In the back frame of a wearable robot, this piece carries the shoulder harness and slides in an upright tube of 25.2 mm bore, to set the back length from 45 mm below to 15 mm above a reference position in 15 mm steps. Taking the 4 mm lock pin, which enters from the left, as datum, the upright tube reaches from 173 mm below to 56 mm above; an M6 guide screw enters from the right at the pin's height and must end the travel. At the reference position two M5 screws hold the shoulder plate from the front at 137 and 232 mm, in round nuts of 20.9 mm diameter inside the slider, a cap with a 20.9 mm spigot closes the top, and the harness pulls forward with 230 N at 238 mm; 100 a year are needed.

A tube of 25 mm with a 2 mm wall fits both the 25.2 mm guide and the 20.9 mm nuts, so stock 6061 is sawn to 360 mm and only needs holes and a slot.

At the highest setting the harness pulls 197 mm above the guide's mouth. That is 230 × 0.197 = 45 N m, or 59 MPa on a section modulus of 770 mm³. The lower end still has 119 mm inside the guide.

Five 4.1 mm holes on the left, 15 mm apart, take the lock pin. A 6 mm slot on the right, 66 mm long, lets the guide screw travel 60 mm and stops it at both ends. Both rows are on the sides, near the neutral axis of the fore-and-aft bending, so they cost little strength. The M5 holes go through the front wall only, because the nuts are inside.

The model, in CadQuery:

```python
"""Spine slider, at the reference position: z runs up, with the lock pin at z = 198; x runs to the back and y to the right."""

import cadquery as cq

SPINE_SLIDER = (25, 2, 120, 480)
PLUNGER_Z = 198
SPINE_RANGE = (-45, 15)
SPINE_STEP = 15
SHOULDER_BOLTS = (335, 430)
CLEAR = {2.5: 2.9, 3: 3.4, 4: 4.5, 5: 5.5, 6: 6.6, 8: 9}
ACROSS = "XZ"  # sketched in x and z; depths run toward -y
ALONG = "YZ"  # sketched in y and z; depths run along x


def tube(d, wall, z0, z1):
    return cq.Workplane("XY", origin=(0, 0, z0)).circle(d / 2).circle(d / 2 - wall).extrude(z1 - z0)


def guide_slot(width, length, z, travel=(0, 0), play=0.06):
    """The slot in a tube for a key or screw at z."""
    return (
        cq.Workplane(ACROSS)
        .center(0, z - (travel[0] + travel[1]) / 2)
        .slot2D(travel[1] - travel[0] + length + play, width + play, 90)
    )


pin_holes = (
    cq.Workplane(ACROSS)
    .pushPoints([(0, PLUNGER_Z - z) for z in range(SPINE_RANGE[0], SPINE_RANGE[1] + 1, SPINE_STEP)])
    .circle(4.1 / 2)
    .extrude(20)
)
bolt_holes = (
    cq.Workplane(ALONG)
    .pushPoints([(0, z) for z in SHOULDER_BOLTS])
    .circle(CLEAR[5] / 2)
    .extrude(-20)
)

slider = (
    tube(*SPINE_SLIDER)
    .cut(guide_slot(6, 6, PLUNGER_Z, SPINE_RANGE).extrude(-15))
    .cut(pin_holes)
    .cut(bolt_holes)
)

result = slider
```
